- Carries a small robot's circuit boards above the floor of its tub.
- Datum: centre of four M3 standoffs in the tub's floor, 84 mm apart across and 156 fore and aft; y forward.
- Boards on M3 standoffs 8 mm high:
  - power board 56 × 64, holes 48 × 56, at (−19, −41);
  - track driver 52 × 74, holes 45 × 67, at (−10, 45);
  - arm driver 35 × 57, holes 28 × 50, at (30, −38).
- Radio receiver 26 × 47 at (33, 42), held by tape.
- Room: motors on both sides at x ±51; battery tray behind y −85; front wall at y 92.
- Wires come along the floor from under the tray and must rise to the boards' rear terminals, at x −12 to 34.
- Must work upside down and take knocks. 100 needed yearly.

Three boards and a receiver weigh little, so a thin flat sheet will do: 1.52 mm 5052-H32, laser cut and tumbled. Soft aluminium also lets self-clinching standoffs grip, and twelve holes of 4.2 mm take them. The boards then need only a screw from above, with no nut to reach underneath.

The plate is 100 × 169 mm with 3 mm corners. That leaves 1 mm to the motor on each side, so it drops straight in and does not rub. Four holes of 3.4 mm meet the floor's standoffs.

The clinch holes set this size. A standoff of this size wants about 6 mm from the hole's centre to the edge, or the sheet bulges and grips it poorly. On a plate of 96 × 168 mm, centred on the datum, six holes would lie too near the edge: the arm driver's right pair would have 4 mm, the power board's left pair 5 and the track driver's front pair 5.5. At 100 mm wide, and with the front edge at y 85, the least distance is 6 mm. The rear edge stays at y −84, clear of the battery tray.

The rear edge would close the way for the wires, as the battery tray stands only about 1.5 mm behind it. I cut a notch there, 74 mm wide and 9 mm deep. It spans all the rear terminals and ends 2 mm before the power board. At each side it leaves an ear that holds the rear mounting screw.

The part in FreeCAD (millimetres):

```python
"""Electronics plate."""

import FreeCAD as App
import Part
from FreeCAD import Vector

M3_CLEAR = 3.4
DECK_T = 1.52
STANDOFF_D = 4.2
DECK_W, DECK_L, DECK_Y, DECK_R, DECK_PITCH = 100, 169, 216, 3, (84, 156)  # the edges keep 6 from the standoffs' centres
DECK_REAR = 84  # from the datum back to the rear edge, clear of the battery tray
DECK_NOTCH = (74, 9)  # wires come up here from under the battery tray
POWER_AT = (-19, 175)
POWER_PITCH = (48, 56)
TRACK_DRIVER_AT = (-10, 261)
TRACK_DRIVER_PITCH = (45, 67)
ARM_DRIVER_AT = (30, 178)
ARM_DRIVER_PITCH = (28, 50)
SIDES = (-1, 1)


def corners(pitch, centre=(0, 0)):
    """The four points of a rectangular hole pattern."""
    return [(centre[0] + s * pitch[0] / 2, centre[1] + t * pitch[1] / 2) for s in SIDES for t in SIDES]


def rounded_box(width, length, y):
    """A deck-thick box centred on x, from y forward, with its upright edges rounded."""
    box = Part.makeBox(width, length, DECK_T, Vector(-width / 2, y, 0))
    return box.makeFillet(DECK_R, [e for e in box.Edges if e.BoundBox.ZLength > DECK_T / 2])


BOARD_STANDOFFS = corners(POWER_PITCH, POWER_AT) + corners(TRACK_DRIVER_PITCH, TRACK_DRIVER_AT) + corners(ARM_DRIVER_PITCH, ARM_DRIVER_AT)

plate = rounded_box(DECK_W, DECK_L, -DECK_REAR)
plate = plate.cut(rounded_box(DECK_NOTCH[0], 2 * DECK_NOTCH[1], -DECK_REAR - DECK_NOTCH[1]))

holes = [Part.makeCylinder(M3_CLEAR / 2, DECK_T, Vector(x, y, 0)) for x, y in corners(DECK_PITCH)]
holes += [Part.makeCylinder(STANDOFF_D / 2, DECK_T, Vector(x, y - DECK_Y, 0)) for x, y in BOARD_STANDOFFS]

result = plate.cut(holes)
Part.show(result)
```
